- Job: ties the two sides of a laser cutter's loading frame together and passes their load to the legs.
- Datum: the frame's middle plane and the floor.
- Two lengthwise steel beams, 100 mm wide, rest on it at ±930 mm, their undersides 450 mm above the floor.
- Two legs of 100 mm square tube stand under it at ±660 mm; they are cut to suit its height.
- The side skins' inner faces are at ±1038.5 mm.
- Load: a pallet with sheet, 1,020 kg on eight wheels, of which perhaps only four touch. A second loaded pallet passes it on another level. With the frame's own weight, the worst-placed member takes 4.5 kN on each side, along the wheel tracks at ±830 mm.
- Hoses and leads cross below.
- Quantity: 450 a year.

The tracks lie outside the legs, so each end acts as a short bracket: 4.5 kN x (830 - 660) mm = 765 N m, constant between the legs. A 100 x 100 x 8 tube of S235 has a section modulus of about 80 cm³, so it sees some 10 MPa. The track line sinks by about 0.11 mm, which the pallet's wheels won't notice.

Strength alone would allow a smaller tube. The 100 mm width is chosen for the joints: the legs are 100 mm wide too, so each stands flush under the member. The leg's two edges across the member meet its flat underside, 72 mm wide, and take fillet welds. Along the other two, the member's 14 mm corners leave a groove, about 1.4 mm open at its root, which the weld must fill.

It is sawn to 2,077 mm, which brings both ends up to the skins and backs them there. On the rearmost of a frame's three members, the left skin covers only 40 mm of the end's 100 mm. The rest stays open at the loading station, at shin height, so the sawn edges are deburred before painting. It has no holes or other machining.

The part in CadQuery (millimetres):

```python
"""Rear cross member. X runs across the frame from its middle plane; the origin is the middle of the tube, 400 mm above the floor."""

import cadquery as cq

SKIN = 1.5
REAR_HALF = 1040
REAR_TIE = (100, 100, 8, 14)


def tube(section, length):
    """A square-cut tube along x, centred on the origin."""
    wide, high, wall, radius = section
    outer = cq.Workplane("XY").box(length, wide, high).edges("|X").fillet(radius)
    bore = (
        cq.Workplane("XY")
        .box(length, wide - 2 * wall, high - 2 * wall)
        .edges("|X")
        .fillet(radius - wall)
    )
    return outer.cut(bore)


result = tube(REAR_TIE, 2 * (REAR_HALF - SKIN))
```
